- Closes the back of a grill cart whose lower bay holds a propane cylinder. The bay must breathe both low and high. The deck has fourteen slots of its own, 70 × 9 mm, under the cylinder.
- Datum: middle of the cart, top of the deck; x to the side, z up.
- Side panels end at x = ±470, with screw points at x = ±457.5, z = 120, 460 and 800. Deck screw points: x = -320 and 280, 15 mm inside the back face.
- Firebox sides begin at z = 830. A baffle laps the outside down to z = 807, with screws at x = -280 and 80, z = 817.
- A wheel of radius 95, centred at x = 426, z = -10, turns in the panel's plane.
- It carries a 0.6 kg transformer (screws at x = -352 and -248, z = 290), a 16 mm cord gland at (-390, 150), an M4 earth point at (-400, 215), and a heat shield's rear edge at x = -382 and 218, z = 611.
- Outdoors, in rain. 10,000 a year.

The panel carries little, so 1 mm stainless 430 is enough, blanked, pierced and folded once. It spans the full 940 mm and stops at z = 830, under the firebox sides.

The lower right corner is cut away from x = 318 and up to z = 93, which leaves 13 mm beside the wheel and 8 mm above it. The inner corner has a 60 mm radius; the round wheel still clears it by at least 18 mm.

A 25 mm foot is folded inward onto the deck. It ends at the wheel cutout on the right and short of the side panel's flange on the left.

Forty slots of 100 × 9 mm give about 350 cm² of opening. Two groups, at z = 130 to 169 and 380 to 419, let air through the cylinder bay at two heights. The lower group starts 125 mm above the deck, too high to drain leaked propane, which is heavier than air; the deck's slots do that and must stay open. The third, at z = 720 and 740, vents the space above the heat shield.

Screws that end in another piece pass 4.8 mm holes. The baffle's two screws cut their thread in 3.2 mm holes here.

CAD program (CadQuery, mm):

```python
"""Back panel."""

import cadquery as cq

T = 1
RELIEF = 3  # a flange stops so far from a corner
LIP = 25
PILOT = 3.2
CLEAR = 4.8
COUNTER, DECK, HALF = 950, 105, 470
WALL_H = COUNTER - DECK
RAIL_TOP, RAIL_H = 637, 42  # above the deck
VENT_W = 9
VENT_PITCH = 19.5
VENT_ROWS = [52 + k * VENT_PITCH for k in range(4)] + [380 + k * VENT_PITCH for k in range(4)]
SHIELD_X = -82
WHEEL_D = 190
WHEEL_X = 426
FIRE_X = -100
GRID_LEDGE = -14
WHEEL_NOTCH = WHEEL_X - WHEEL_D / 2 - 13
SIDES = (-1, 1)
TRANSFORMER = (-300, 290)
GLAND = (-390, 150)
EARTH = (-400, 215)

EDGE = HALF - LIP / 2
TAPPED = {
    "back": [(s * EDGE, z) for s in SIDES for z in (120, 460, 800)],
    "back foot": [(x, -15) for x in (-320, 280)],
    "transformer": [(TRANSFORMER[0] + x, TRANSFORMER[1]) for x in (-52, 52)],
    "shield back": [(SHIELD_X + x, RAIL_TOP - RAIL_H + 16) for x in (-300, 300)],
    "baffle foot": [(FIRE_X + x, WALL_H - 28) for x in (-180, 180)],
}


def holes(plane, points, d):
    """Round cutters through the sheet that lies at plane."""
    return cq.Workplane(plane).pushPoints(points).circle(d / 2).extrude(3, both=True)


top = WALL_H + GRID_LEDGE - T
notch_top = WHEEL_D + 8 - DECK
notch_r = 60

panel = (
    cq.Workplane("XZ")
    .moveTo(-HALF, RELIEF)
    .lineTo(WHEEL_NOTCH, RELIEF)
    .lineTo(WHEEL_NOTCH, notch_top - notch_r)
    .tangentArcPoint((WHEEL_NOTCH + notch_r, notch_top), relative=False)
    .lineTo(HALF, notch_top)
    .lineTo(HALF, top)
    .lineTo(-HALF, top)
    .close()
    .extrude(T)
)

# Foot flange, folded forward
foot_start = LIP + RELIEF - HALF
foot = (
    cq.Workplane("YZ", origin=(foot_start, 0, 0))
    .moveTo(-LIP, 0)
    .lineTo(-2 * T, 0)
    .tangentArcPoint((0, 2 * T), relative=False)
    .lineTo(0, 20)
    .lineTo(-T, 20)
    .lineTo(-T, 2 * T)
    .tangentArcPoint((-2 * T, T), relative=False)
    .lineTo(-LIP, T)
    .close()
    .extrude(WHEEL_NOTCH - foot_start)
)
panel = panel.union(foot)

# Vents
rows = [130 + k * VENT_PITCH for k in range(3)] + VENT_ROWS[4:7] + [720, 740]
vents = (
    cq.Workplane("XZ")
    .pushPoints([(k * 130, z) for k in range(-2, 3) for z in rows])
    .slot2D(100, VENT_W)
    .extrude(3, both=True)
)
panel = panel.cut(vents)

# Screw holes and the cable gland
wall_screws = TAPPED["back"] + TAPPED["shield back"] + TAPPED["transformer"] + [EARTH]
panel = (
    panel.cut(holes("XZ", wall_screws, CLEAR))
    .cut(holes("XY", TAPPED["back foot"], CLEAR))
    .cut(holes("XZ", TAPPED["baffle foot"], PILOT))
    .cut(holes("XZ", [GLAND], 16.5))
)

result = panel
```
